This upright plate carries a cutting torch's breakaway holder and rises when the nozzle touches the work. The datum is the holder's middle, on the plate's front face. Three 8 mm balls on the holder locate it at (±36, −32) and (0, 32), their centres 2 mm in front of the face; magnets of 20 mm diameter pull at (±17, −18) and (±17, 10). Behind the plate, a guide rail 24 mm wide spans heights 110 to 190, with M4 threads at (0, 130) and (0, 170). The plate hangs on a fixed 6 mm pin at (−26, 150) and must rise 8 mm. It holds two M8x1 switches, at (0, −11) and (27, 177), and an M4 tether screw at (−27, 90). Torch, holder and lead weigh 4 kg and tip with 1.3 N m. Sparks and dust; 400 a year.

The magnets need steel to pull on, and the balls would dent soft steel at every knock. So the plate is C45, laser cut 6 mm thick, with its vees milled and then hardened.

Three 90° vees, all pointing at (0, −11), bring the holder back to one position. They are 8 / √2 − 2 = 3.66 mm deep, which leaves 2.3 mm of plate behind them.

The lower part, 90 × 80 mm, backs the balls and magnets. A strip 70 mm wide rises to 190 mm, level with the guide rail's end. An upright slot, 14 × 6.6 mm, lets the plate hang on the 6 mm pin and rise exactly 8 mm; its ends are the stops. The rail's screws pass through 4.5 mm holes. Both switches screw straight into the plate, so their gaps are set by turning them.

CAD program (build123d, mm):

```python
"""Keeper plate. Its front face is y = 0, the holder's middle z = 0."""

import math
from build123d import *

CLEAR = {3: 3.4, 4: 4.5, 5: 5.5, 6: 6.6, 8: 9, 10: 11, 12: 13.5, 16: 16.5, 20: 20.5}
FLOAT = 8  # its switch opens half way
GUIDE_RAIL = (24, 80, 8.5)
KEEPER_SCREWS = [(0, -20), (0, 20)]
FLOAT_PIN_X = -26
FLOAT_PIN_D = 6
FLOAT_SWITCH, SWITCH_GAP = (27, 27), 1.5
KEEPER_W, KEEPER_T, KEEPER_DROP = 70, 6, 150  # the last is the height of the guide rail's middle above the holder's
HOLDER_W = 90
HOLDER_H = 80
HOLDER_GAP = SWITCH_GAP
BALL_D, BALL_SUNK, BALLS = 8, 0.5, [(-36, -32), (36, -32), (0, 32)]
VEE_DEPTH, VEE_L = BALL_D / 2 ** 0.5 - BALL_SUNK - HOLDER_GAP, 4
CRASH_SWITCH = (0, -11)
TETHER_X = -27
TETHER_Z = (30, 90)
UP = (0, 0, 1)
RIGHT = (1, 0, 0)
REAR = (0, 1, 0)
ON = (Align.CENTER, Align.CENTER, Align.MIN)
CUT = Mode.SUBTRACT


def facing(point, way=UP):
    """A place at the point, with its z along the way."""
    return Plane(point, x_dir=REAR if way[0] else RIGHT, z_dir=way).location


def rounds(points, way, d, length, mode=Mode.ADD):
    with Locations(*(facing(p, way) for p in points)):
        Cylinder(d / 2, length, align=ON, mode=mode)


def drill(points, way, d, depth):
    rounds(points, way, d, depth, CUT)


def vee_seat():
    """What a 90 degree cutter takes away along x, below z = 0."""
    with BuildPart() as p:
        with BuildSketch(Plane.YZ):
            Polygon((-VEE_DEPTH, 0), (0, -VEE_DEPTH), (VEE_DEPTH, 0), align=None)
        extrude(amount=VEE_L / 2, both=True)
        with BuildSketch(Plane.YZ.offset(VEE_L / 2)):
            Polygon((-VEE_DEPTH, 0), (0, -VEE_DEPTH), (0, 0), align=None)
        revolve(axis=Axis((VEE_L / 2, 0, 0), UP), revolution_arc=180)
        mirror(about=Plane.YZ)
    return p.part


def vee_places():
    return [Pos(x, z) * Rot(Z=math.degrees(math.atan2(z - CRASH_SWITCH[1], x - CRASH_SWITCH[0]))) for x, z in BALLS]


screws, vee = [(x, 0, KEEPER_DROP + z) for x, z in KEEPER_SCREWS], vee_seat()
with BuildPart() as p:
    with BuildSketch(Plane.XZ) as s:
        Rectangle(HOLDER_W, HOLDER_H)
        Rectangle(KEEPER_W, KEEPER_DROP + GUIDE_RAIL[1] / 2, align=(Align.CENTER, Align.MIN))
        fillet(s.vertices(), 3)
        with Locations((FLOAT_PIN_X, KEEPER_DROP - FLOAT / 2)):
            SlotOverall(FLOAT_PIN_D + FLOAT, FLOAT_PIN_D + 0.6, rotation=90, mode=CUT)
    extrude(amount=-KEEPER_T)
    with Locations(Plane.XZ), Locations(*vee_places()):
        add(vee, mode=CUT)
    drill(screws, REAR, CLEAR[4], KEEPER_T)
    drill([(CRASH_SWITCH[0], 0, CRASH_SWITCH[1]), (FLOAT_SWITCH[0], 0, KEEPER_DROP + FLOAT_SWITCH[1])], REAR, 8, KEEPER_T)
    drill([(TETHER_X, 0, TETHER_Z[1])], REAR, 4, KEEPER_T)

result = p.part
```
